Drummers often mount a cymbal on top of the bass drum. This fitting holds the cymbal's arm upright and lets it be set by hand.

- Arm: 3/8 in (9.5 mm) round bar, sliding down through the fitting and a 12 mm hole in the shell.
- Seat: the top of a cylinder of 277.8 mm radius.
- Fixing: two carriage bolts with 5 mm square necks, 22 mm in front of and behind the arm. They are 19 mm long under the head; shell, washer and nut take 13 mm.
- Clamp: a wing screw, M6 x 12, with wings 33 mm across. It comes in 115° round from the front and must turn without touching the shell.
- Load: 50 N from cymbal and arm.
- Bright, to match the other fittings.
- 3,000 a year.

A curved seat, a post and a side boss in one piece suit zinc die casting at this number; nickel plating matches it to the rest. The die parts at the seat, and a slide forms the screw's hole.

The post is 33 mm high and tapers to 18 mm at the top. Its 9.7 mm bore guides the arm over the full height. The bore is straight, and a core that long needs draft to leave the zinc: at 0.5° a side it is cast 9.5 mm wide at the seat and 8.9 mm at the top, then drilled out to 9.7 mm before plating. The wing screw sits 21 mm above the seat, so that wings of 16.5 mm radius pass 4.5 mm over the shell. Its boss stands out 15 mm from the axis, which gives nearly 10 mm of M6 thread. The boss is cored from below to keep the metal from getting thick.

The foot is a rounded diamond along the drum, curved underneath to the shell. At 3 mm thick it leaves 3 mm of bolt beyond the nut. Its 5.5 mm square holes keep the bolts from turning, so the nuts can be tightened from inside alone.

CAD program (OpenSCAD, mm):

```openscad
// Cymbal socket.

$fn = 96;

SHELL_R = 277.8;
SHELL_DEPTH = 355.6;
DRAFT = 1.5;
STUD = 6;
CUP_HOLE = 5.5;
POST_D = 18;
POST_HIGH = 33;
ARM_BORE = 9.7;
SOCKET_X = 44;
SOCKET_Y = 22;
SOCKET_CORNER = 10;
SOCKET_T = 3;
SOCKET_BOLT_X = 22;
SET_Z = 21;
SET_OUT = 15;
SET_BOSS = 13;
SET_AT = -115;

POST_DRAFT = 1; // of the post and the boss
FILLET = 1;
eps = 0.01;

function arc(c, r, from, to, n = 12) =
    [for (i = [0:n]) let (a = from + (to - from) * i / n) c + r * [cos(a), sin(a)]];

// Rounds the top of a drafted wall that has radius r at z = 0.
function top_fillet(r, h, draft) =
    arc([r - (h - FILLET) * tan(draft) - FILLET / cos(draft), h - FILLET],
        FILLET, draft, 90);

// Runs from the top of the foot up into a drafted wall that has radius r at z = 0.
function base_fillet(r) =
    let (z = SOCKET_T + FILLET)
    arc([r - z * tan(POST_DRAFT) + FILLET / cos(POST_DRAFT), z],
        FILLET, 270, 180 + POST_DRAFT);

// The shell's outside, as a fitting that stands on it sees it.
module shell_below() {
    translate([0, 0, -SHELL_R])
        rotate([0, 90, 0])
            cylinder(r = SHELL_R, h = SHELL_DEPTH, center = true, $fn = 720);
}

// The socket's x runs along its wing screw, so its foot is turned.
module turn_to_foot() {
    rotate(-SET_AT) children();
}

module at_corners(x, y) {
    for (i = [-1, 1], j = [-1, 1])
        translate([i * x, j * y, 0]) children();
}

module foot() {
    h = SOCKET_T + 1;
    inset = 1 - SOCKET_CORNER * norm([SOCKET_X, SOCKET_Y]) / (SOCKET_X * SOCKET_Y);
    translate([0, 0, -1])
        hull()
            for (p = [[SOCKET_X, 0], [0, SOCKET_Y], [-SOCKET_X, 0], [0, -SOCKET_Y]])
                translate(inset * p)
                    rotate_extrude()
                        polygon(concat(
                            [[0, 0], [SOCKET_CORNER, 0]],
                            top_fillet(SOCKET_CORNER, h, DRAFT),
                            [[0, h]]
                        ));
}

module post() {
    r = POST_D / 2 + POST_HIGH * tan(POST_DRAFT);
    base = base_fillet(r);
    rotate_extrude()
        polygon(concat(
            [[0, 0], [base[0][0], 0]],
            base,
            top_fillet(r, POST_HIGH, POST_DRAFT),
            [[0, POST_HIGH]]
        ));
}

// for the wing screw
module boss() {
    corner = 1;
    h = SET_Z + SET_BOSS / 2;
    wall = concat(base_fillet(corner), [[corner - h * tan(POST_DRAFT), h]]);
    translate([SET_OUT / 2, 0, 0])
        for (i = [0:len(wall) - 2])
            hull()
                at_corners(SET_OUT / 2 - corner, SET_BOSS / 2 - corner)
                    rotate_extrude()
                        polygon([
                            [0, 0],
                            [wall[i + 1][0], 0],
                            wall[i],
                            wall[i + 1],
                            [0, wall[i + 1][1]]
                        ]);
}

module socket_outside() {
    turn_to_foot() foot();
    post();
    boss();
}

module socket_pockets() {
    // cores out the boss from below
    corner = 2;
    h = SET_Z - 4;
    translate([SET_OUT - 5, 0, -1])
        hull()
            at_corners(5 / 2 - corner, 8 / 2 - corner)
                cylinder(r1 = corner, r2 = corner - h * tan(DRAFT), h = h);

    // for the bolts' square necks
    turn_to_foot()
        for (x = [-SOCKET_BOLT_X, SOCKET_BOLT_X])
            translate([x - CUP_HOLE / 2, -CUP_HOLE / 2, -1])
                cube([CUP_HOLE, CUP_HOLE, SOCKET_T + 1 + eps]);
}

module arm_bore() {
    cylinder(d = ARM_BORE, h = 4 * POST_HIGH, center = true);
}

module set_screw() {
    translate([0, 0, SET_Z])
        rotate([0, 90, 0])
            cylinder(d = STUD, h = SET_OUT);
}

difference() {
    socket_outside();
    socket_pockets();
    turn_to_foot() shell_below();
    arm_bore();
    set_screw();
}
```
